- Four posts carry a rim that keeps a loose plastic bin in its place on a training bench. The bin must lift straight out.
- Bin: 204 × 294 outside, 108 high, standing on a plate 5 thick.
- From the bin's centre, the posts' axes are at (±115, ±130).
- Below: the plate has a countersunk M5 hole at each axis; its screws reach 15 above the plate.
- Above: the rim's rails, 20 wide and 20 high, have an M5 screw at each axis that reaches 11.5 below them. The rim has to surround the bin's top edge.
- Load: somebody leans on a corner, 300 N down on one post.
- Needed: 240 a year.

Between the post's axis at 115 and the bin's side at 102 there are 13 mm, so a 20 mm square post leaves 3 mm for the bin to slide past. Slotted 20 × 20 profile fits that, matches the rails in width, and has a hole down its middle that takes an M5 thread without drilling. A turned spacer would need more work and wouldn't match the rails.

I saw it to 105. The rim's underside then lies 3 mm below the bin's top edge, so the rails surround it and the bin can't slide out sideways.

Both ends are tapped M5, 17 deep, which is more than the 15 mm of the lower screw; the post has no top or bottom. Its section is about 185 mm², so 300 N gives 1.6 N/mm². Anodising finishes it.

The model, in CadQuery:

```python
"""Bin post."""

import cadquery as cq

BENCH = 760
BAR = 20
RAIL_SEAT = 6.5  # the frame's screw heads bear this far down, on the profile's core
BIN_PLATE = 5
BIN_TOP = 890


def slot_outline(opening, lip, width, shoulder, floor_width, depth):
    """A T-slot that goes down from v = 0."""
    half = [(opening / 2, 1), (opening / 2, -lip), (width / 2, -lip), (width / 2, -shoulder), (floor_width / 2, -depth)]
    return half + [(-u, v) for u, v in half[::-1]]


SLOT_6 = slot_outline(6, 1.8, 10.4, 3.4, 4.2, RAIL_SEAT)


def bar(length, width=BAR, height=BAR):
    """A sawn profile along X about the origin; its ports are tapped."""
    port = 4.2
    size = 5
    body = cq.Workplane("XY").box(length, width, height).edges("|X").fillet(1)
    slot = (
        cq.Workplane("YZ", origin=(0, 0, height / 2))
        .polyline(SLOT_6)
        .close()
        .extrude(length / 2, both=True)
    )
    for angle in (0, 90, 180, 270):
        body = body.cut(slot.rotate((0, 0, 0), (1, 0, 0), angle))
    return (
        body.cut(cq.Workplane("YZ").circle(port / 2).extrude(length / 2, both=True))
        .cut(cq.Workplane("YZ", origin=(length / 2, 0, 0)).circle(size / 2).extrude(-3.4 * size))
        .cut(cq.Workplane("YZ", origin=(-length / 2, 0, 0)).circle(size / 2).extrude(3.4 * size))
    )


length = BIN_TOP - BAR - BENCH - BIN_PLATE
width = BAR
height = BAR

result = bar(length, width, height)
```
